Each pole of a toaster's mains switch closes when a moving contact meets this part's contact and pushes it about 2 mm further, which should give roughly 1 N of contact force at 6.1 A. The contact is a rivet with a 2.06 mm shank, centred 47 mm above a 1.6 mm circuit board, where the part is soldered into two 1.4 mm holes 4 mm apart. A plastic holder, 7 mm high on the board, supports it in a slit 9.4 mm long and 1.1 mm wide and must itself be kept down by the part; with two poles per toaster, 300,000 are needed a year.

The part is conductor and spring in one, so I stamp it from 0.5 mm phosphor bronze in a progressive die.

It is a straight strip, 9 mm wide to fit the slit. Above the holder 40 mm is free to bend up to the contact. Its rate is 3 x 110,000 x 0.094 / 40³ = 0.48 N/mm, so 2 mm of push gives about 1 N. The stress at the holder's top is then about 100 MPa, modest for this bronze.

The section of 4.5 mm² carries 6.1 A at 1.4 A/mm². Two legs, 1.2 mm wide, share the current into the board and stop the blade from turning.

Just above the holder the strip widens to 11 mm. These ears overlap the 9.4 mm slit and hold the plastic down once the legs are soldered. A 2.1 mm hole takes the contact rivet, and the strip ends 3.5 mm above its centre.

CAD program (OpenSCAD, mm):

```openscad
// Fixed blade.

$fn = 96;

SIDES = [-1, 1];
BLADE_T = 0.5;
BLADE_W = [6, 9];
CONTACT_Z = 47;
BLADE_LEG = 2;
HOLDER_H = 7;
eps = 0.01;

module blade(wide, top) {
    rotate([90, 0, 90])
        linear_extrude(BLADE_T) {
            difference() {
                translate([0, top / 2])
                    square([wide, top], center = true);
                translate([0, CONTACT_Z])
                    circle(d = 2.1);
            }
            // ears keep the holder down
            translate([0, HOLDER_H + 1])
                square([wide + 2, 2], center = true);
            for (k = SIDES)
                translate([k * BLADE_LEG - 1.2 / 2, -3.2])
                    square([1.2, 3.2 + eps]);
        }
}

blade(BLADE_W[1], CONTACT_Z + 3.5);
```
